A chain sheave runs between two 6 mm steel frame plates on a pair of 6005 ball bearings (25 x 47 x 12 mm), and this part holds one bearing in its plate. From the middle plane between the plates, the plate's inner face is at 24 mm and its outer face at 30 mm. The bearing occupies 16.5 to 28.5 mm, and the sheave's body ends at 15 mm. The plate has a 53 mm bored hole. Rollers between the plates leave a radius of 33 mm free, and a rotating brake part starts 30.8 mm from the middle plane. Each bearing carries 6.25 kN radially at proof load and mustn't work outward. Make 4,000 a year.

The plate is only half as thick as the bearing is wide, so the bearing needs a seat that reaches inward. A turned ring of C45 gives it one without thickening the whole plate.

The spigot is 53.04 mm in diameter and 6 mm long. It presses into the 53 mm hole and ends flush with the plate. A 59 mm collar, 7.5 mm long, lies against the plate's inner face, sets the depth and stops 1.5 mm short of the sheave.

The seat is bored to 47.05 mm, slightly over size, because pressing the ring in closes it: the thin wall takes up most of the 0.04 mm press fit and closes by about 0.03 mm. This leaves about 47.02 mm, in which the 47 mm bearing can float. A seat bored to only 47.02 mm would close to 46.99 mm and grip the bearing. The seat is 12.2 mm deep, which covers the whole bearing and leaves 0.2 mm of end float. Beyond it a 1.3 mm lip with a 42 mm opening stops the outer ring. The wall in the plate is 3 mm, and the spigot bears on 5.5 mm of the hole's length, as its end has a 0.5 mm chamfer. The 6.25 kN spreads over this at 6250 / (53 × 5.5) = 21.4 MPa on average. The bearing's middle is 4.25 mm inward of the middle of this length, and this lever adds 6250 × 4.25 / (53 × 5.5² / 6) = 99.4 MPa at the hole's inner edge. The 121 MPa there is about half the yield strength of even S235 plate.

The model, in CadQuery:

```python
"""Bearing housing."""

import cadquery as cq

PLATE_T = 6
SEAT_PLAY = 0.05  # over the bearing; pressing the ring in takes up about 0.03 of it
FIT = 0.04
FRAME_Y = 24  # half the room between the plates
SHEAVE_BEARING, BEARING_Y, LIP_D = (25, 47, 12), 16.5, 42  # 6005
HOUSING_HOLE, HOUSING_D, SEAT_DEPTH = 53, 59, SHEAVE_BEARING[2] + 0.2  # the sheave keeps some end float


def make_bearing_housing(lead=0.5):
    """A stepped sleeve with both ends chamfered, bored for the bearing.

    z = 0 is the collar's free face, 16.5 mm from the middle plane between the plates; z points outward."""
    housing = (
        cq.Workplane("XY")
        .circle(HOUSING_D / 2)
        .extrude(FRAME_Y - BEARING_Y)
        .faces(">Z")
        .workplane()
        .circle((HOUSING_HOLE + FIT) / 2)
        .extrude(PLATE_T)
        .faces("<Z or >Z")
        .edges()
        .chamfer(lead)
        .faces(">Z")
        .workplane()
        .hole(LIP_D)
    )
    seat = cq.Workplane("XY").circle((SHEAVE_BEARING[1] + SEAT_PLAY) / 2).extrude(SEAT_DEPTH)  # closes to about H7 when it is pressed in
    return housing.cut(seat)


result = make_bearing_housing()
```
